A lifting robot's two front jacks stand on struts. This cross member ties the struts to the frame's side rails. Datum: floor level at the robot's centre, x forward, z up, in mm.

- Rails: inner faces at y=±274.
- Frame floor: top at z=30.
- Struts: rear faces at x=105, from y=±48 to ±242, up to z=130. Their tops are machined at z=130 after assembly, so stay below that.
- Jacks press down at y=±170 with up to 3.7 kN each.
- A motor lies over the middle, |y| up to 30, underside at z=130. Leave at least 10 mm below it.
- Cable mounts, 19 square, stick to the rear face at z=52, y=±60 and ±180.
- Indoor use; 300 needed a year.

The member works as a beam on edge between the rails, so a flat plate is enough. I laser-cut it from 6 mm S235 and weld it to floor, rails and struts.

Its top lies at z=127, which keeps it 3 mm below the cutter that faces the struts. In the middle it drops to z=111 and leaves 19 mm under the motor. That is also its weakest section, 81 mm high. If the web carried both jacks alone, the moment would be 3,700 × 104 = 385,000 N mm. Over 6 × 81² / 6 = 6,560 mm³ that gives 59 MPa, low for this steel.

Two windows of 90 × 38 mm take out weight where the plate is full height. They start at z=66, so the cable mounts have a plain strip below them.

The part in FreeCAD (millimetres):

```python
"""Front web, drawn flat: x here is the robot's y, and y here is the robot's z.

The thickness, z = 0 to 6 here, runs forward from x = 99 to the struts at x = 105.
"""

import FreeCAD as App
import Part
from FreeCAD import Vector

BASE_Z = 25
BASE_T = 5
FLOOR_Z = BASE_Z + BASE_T
RAIL_Y = 274
WEB_T = 6
WEB_TOP = 127


def upright_edges(solid):
    return [e for e in solid.Edges if e.BoundBox.ZLength > WEB_T / 2]


def block(xs, ys, zs, radius=0):
    (x0, x1), (y0, y1), (z0, z1) = [sorted(span) for span in (xs, ys, zs)]
    solid = Part.makeBox(x1 - x0, y1 - y0, z1 - z0, Vector(x0, y0, z0))
    return solid.makeFillet(radius, upright_edges(solid)) if radius else solid


half = [(RAIL_Y, FLOOR_Z), (RAIL_Y, WEB_TOP), (42, WEB_TOP), (42, WEB_TOP - 16)]
points = [Vector(y, z, 0) for y, z in half + [(-y, z) for y, z in half[::-1]]]
web = Part.Face(Part.makePolygon(points + points[:1])).extrude(Vector(0, 0, WEB_T))

# Corners of the notch in the top edge
for v, radius in ((WEB_TOP, 3), (WEB_TOP - 16, 8)):
    corners = [
        e for e in upright_edges(web)
        if abs(abs(e.CenterOfMass.x) - 42) < 0.01 and abs(e.CenterOfMass.y - v) < 0.01
    ]
    web = web.makeFillet(radius, corners)

for side in (1, -1):
    web = web.cut(block((side * 85, side * 175), (66, 104), (0, WEB_T), 15))

result = web
Part.show(result)
```
